This part tops a floor pedestal, where four panel corners and four beams meet. Measured from its centre and flat top, the beams arrive every 90 degrees and end at 33 mm. Each is 28 mm wide with 2 mm side walls hanging down, and between them a belly 12.7 mm wide reaches 1.5 mm below the top, with sides rising at 25 degrees. An M6 screw holds each beam at 39 mm. The panel corners press on the diagonals through a soft pad, with up to 22,750 N in all; the pad has four 4.1 mm ribbed pegs at 13 mm on the diagonals, and a clearance hole at 35 mm for an M6 earth screw. Between the beams the pad's rim hangs 4.5 mm below the top as a skirt, 43.2 mm in inner radius. Underneath is a stud with a 36 mm flange and a 12 mm spigot. Indoors, 800,000 a year.

I blank and press it from 4 mm S355, which gives an M6 x 1 screw four pitches of thread without a nut.

Four arms, 19 mm wide and reaching 45 mm, carry the beams. Each has a trough 1.5 mm deep with a 13 mm floor, so the belly nests in it. Slots 5 mm wide on both sides of each arm let the beam's walls hang through with 0.5 mm to spare outside, and are wide enough to punch in this sheet.

The lobes between the arms, 42.5 mm in radius, carry the panels. The slots leave each a neck 26 mm wide, or 20 mm beside the earth hole, so I tap that hole in one lobe only. The slot tips are the most stressed spots.

The 12.4 mm centre hole takes the spigot. The 4 mm peg holes lie over the flange, away from the loaded lobes. The plate is welded to its stud, then zinc plated.

The model, in FreeCAD:

```python
"""Head plate."""

from math import cos, radians, sin, tan
import FreeCAD as App
import Part
from FreeCAD import Vector

FORM_R = 2  # inside radius of pressed forms
SPIGOT_D = 12  # centres the head plate
HEAD_R, HEAD_T = 42.5, 4  # under the gasket
ARM_R, ARM_W = 45, 19
SLOT_W, SLOT_ROOT = 5, 34
TROUGH_W, TROUGH_ROOT, TROUGH_CORNER = 13, 31, 6
SCREW_R = 39
SCREW_D = 6
SPIGOT_HOLE = SPIGOT_D + 0.4
PEG_R, PEG_HOLE = 13, 4  # over the stud's flange, clear of the lobes that carry the panels
LOBE_ANGLE = 45  # the lobes lie between the arms
GROOVE_H, GROOVE_SLOPE = 1.5, 25  # sinks the screw heads, and lies in the arms' troughs
RISE, EASE = tan(radians(GROOVE_SLOPE)), tan(radians(GROOVE_SLOPE / 2))
LOBE_HOLE_R = 35
QUARTERS = (0, 90, 180, 270)
ORIGIN, UP = Vector(0, 0, 0), Vector(0, 0, 1)


def level(shape, z):
    """Selects the troughs' edges that lie flat at a height."""
    reach = 2 * ARM_R
    edges = []
    for edge in shape.Edges:
        c = edge.CenterOfMass
        if abs(c.x) < reach and abs(c.y) < reach and abs(c.z - z) < 0.01:
            edges.append(edge)
    return edges


def prism(points, direction):
    """A closed polygon, extruded."""
    return Part.Face(Part.makePolygon(points + points[:1])).extrude(direction)


def head_form(z):
    """All that lies below the pressed sheet's layer z under its top face."""
    size = 6 * ARM_R
    form = Part.makeBox(size, size, 3 * HEAD_T - z, Vector(-size / 2, -size / 2, -3 * HEAD_T))

    # a trough in each arm takes the stringer's groove
    run = GROOVE_H / RISE
    r_top = TROUGH_CORNER + z * EASE
    r_floor = r_top - run
    x = TROUGH_ROOT - run + TROUGH_CORNER  # centres of the corners
    y = TROUGH_W / 2 + run - TROUGH_CORNER
    top, floor = -z, -z - GROOVE_H
    along = prism(
        [
            Vector(x, -y - r_top, top),
            Vector(x, y + r_top, top),
            Vector(x, y + r_floor, floor),
            Vector(x, -y - r_floor, floor),
        ],
        Vector(size / 2, 0, 0),
    )
    end = prism(
        [
            Vector(x, -y, top),
            Vector(x - r_top, -y, top),
            Vector(x - r_floor, -y, floor),
            Vector(x, -y, floor),
        ],
        Vector(0, 2 * y, 0),
    )
    corners = []
    for side, angle in ((y, 90), (-y, 180)):
        centre = Vector(x, side, floor)
        corner = Part.makeCone(r_floor, r_top, GROOVE_H, centre, UP, 90)
        corners.append(corner.rotated(centre, UP, angle))
    trough = along.fuse([end] + corners).removeSplitter()

    for angle in QUARTERS:
        form = form.cut(trough.rotated(ORIGIN, UP, angle))
    form = form.makeFillet(FORM_R + z, level(form, floor))
    form = form.makeFillet(FORM_R + HEAD_T - z, level(form, top))
    return form


def cylinder(radius, distance=0, angle=0):
    """An upright cylinder through the plate, at polar coordinates."""
    a = radians(angle)
    base = Vector(distance * cos(a), distance * sin(a), -2 * HEAD_T)
    return Part.makeCylinder(radius, 2 * HEAD_T, base)


upper, lower = head_form(0), head_form(HEAD_T)

arm_length = 2 * ARM_R + 1
arm = Part.makeBox(
    arm_length, ARM_W, 2 * HEAD_T, Vector(-arm_length / 2, -ARM_W / 2, -2 * HEAD_T)
)
arms = arm.fuse(arm.rotated(ORIGIN, UP, 90)).common(cylinder(ARM_R))
outline = cylinder(HEAD_R).fuse(arms)

# slots for the stringers' legs
near, far = ARM_W / 2, ARM_W / 2 + SLOT_W
slot_end = ARM_R + SLOT_W
root = Part.Arc(
    Vector(SLOT_ROOT, far, 0),
    Vector(SLOT_ROOT - SLOT_W / 2, (near + far) / 2, 0),
    Vector(SLOT_ROOT, near, 0),
).toShape()
sides = Part.makePolygon(
    [
        Vector(SLOT_ROOT, near, 0),
        Vector(slot_end, near, 0),
        Vector(slot_end, far, 0),
        Vector(SLOT_ROOT, far, 0),
    ]
)
slot = Part.Face(Part.Wire([root] + sides.Edges)).extrude(Vector(0, 0, -2 * HEAD_T))
other_slot = slot.translated(Vector(0, -ARM_W - SLOT_W, 0))

cuts = [cylinder(SPIGOT_HOLE / 2)]
for angle in QUARTERS:
    cuts.append(slot.rotated(ORIGIN, UP, angle))
    cuts.append(other_slot.rotated(ORIGIN, UP, angle))
    cuts.append(cylinder(SCREW_D / 2, SCREW_R, angle))
    cuts.append(cylinder(PEG_HOLE / 2, PEG_R, LOBE_ANGLE + angle))
cuts.append(cylinder(SCREW_D / 2, LOBE_HOLE_R, LOBE_ANGLE))  # M6, for an earth screw from below
outline = outline.cut(cuts).removeSplitter()

head = upper.cut(lower).common(outline).removeSplitter()

result = head
Part.show(result)
```
